A harvester head tilts on two pins, one each side. This part stands outside the frame's side plate and supports the tilt pin and the tilt cylinder's pin at their outer ends. In mm, x back from the stem's bed, z up from the saw box:

- Tilt pin: 50 diameter at (385, 655). The fork's bearing overhangs, and loads this part with up to 130 kN, upward when the head is upright.
- Cylinder pin: 30 diameter at (452, 590), up to 54 kN.
- It stands on a deck at z = 425 whose rear edge is at x = 365. Cross plates tie it to the side plate.
- Between the cylinder's eye and the fork's bearing there is 16.5 of room.
- At full tilt a stop meets its rear edge, on a line 69 from the tilt pin and square to a direction 25 degrees above the rear.
- 120 a year.

The room of 16.5 mm settles the thickness: 15 mm of S355, laser-cut. The same flat plate serves both sides of the head.

Bearing pressure is 130,000 / (50 x 15) = 173 MPa at the tilt pin and 54,000 / (30 x 15) = 120 MPa at the cylinder's, both under half the steel's yield. The metal above the tilt pin is the tightest place, and sets the height of the top. With 20 mm over the bore, shear would run along about 25 mm on each side: 130,000 / (2 x 25 x 15) = 173 MPa, against about 205 MPa at yield. That is a margin of only 1.2, where a pivot that takes this load with knocks all day needs at least 1.5. So the top is at z = 715, which leaves 35 mm over the bore, and the rear edge runs up to a corner at (433, 715). Shear then runs along about 40 mm on each side: 130,000 / (2 x 40 x 15) = 108 MPa, a margin of 1.9.

The rear edge is a straight line from the cylinder's corner to the top, and is itself the stop face. The foot is 110 mm long for its weld to the deck. Both bores are reamed in line with the frame's other seats after welding.

The part in FreeCAD (millimetres):

```python
"""Tilt cheek, drawn flat: x is the head's x, y is the head's z, and the thickness runs along z."""

import math
import FreeCAD as App
import Part
from FreeCAD import Vector

PLATE = 15
CRANK_PIN = 30
TILT_PIN = 50
LOW_Z = 410
DECK_REAR = 365
TILT = (385, 655)
CRANK = (452, 590)


def outline(corners):
    """A closed outline through corners (x, y), or (x, y, radius) where they are rounded."""
    spots, edges = [], []
    for before, here, after in zip([corners[-1], *corners], corners, [*corners[1:], corners[0]]):
        p, radius = Vector(*here[:2], 0), here[2] if len(here) > 2 else 0
        a, b = (Vector(*before[:2], 0) - p).normalize(), (Vector(*after[:2], 0) - p).normalize()
        half = a.getAngle(b) / 2
        back = radius / math.tan(half)
        middle = p + (a + b).normalize() * (radius * (1 / math.sin(half) - 1))
        spots.append((p + a * back, middle, p + b * back) if radius else (p,))
    for here, after in zip(spots, [*spots[1:], spots[0]]):
        if len(here) > 1:
            edges.append(Part.Arc(*here).toShape())
        if (here[-1] - after[0]).Length > 1e-5:
            edges.append(Part.LineSegment(here[-1], after[0]).toShape())
    return Part.Face(Part.Wire(edges))


part = outline([(255, LOW_Z + PLATE), (DECK_REAR, LOW_Z + PLATE), (402, 490, 150), (500, 570, 34), (433, 715, 48), (332, 715, 48), (336, 450, 22), (255, 438)]).extrude(Vector(0, 0, PLATE))
part = part.cut(Part.makeCylinder(TILT_PIN / 2, PLATE + 2, Vector(*TILT, -1)))
part = part.cut(Part.makeCylinder(CRANK_PIN / 2, PLATE + 2, Vector(*CRANK, -1)))

result = part
Part.show(result)
```
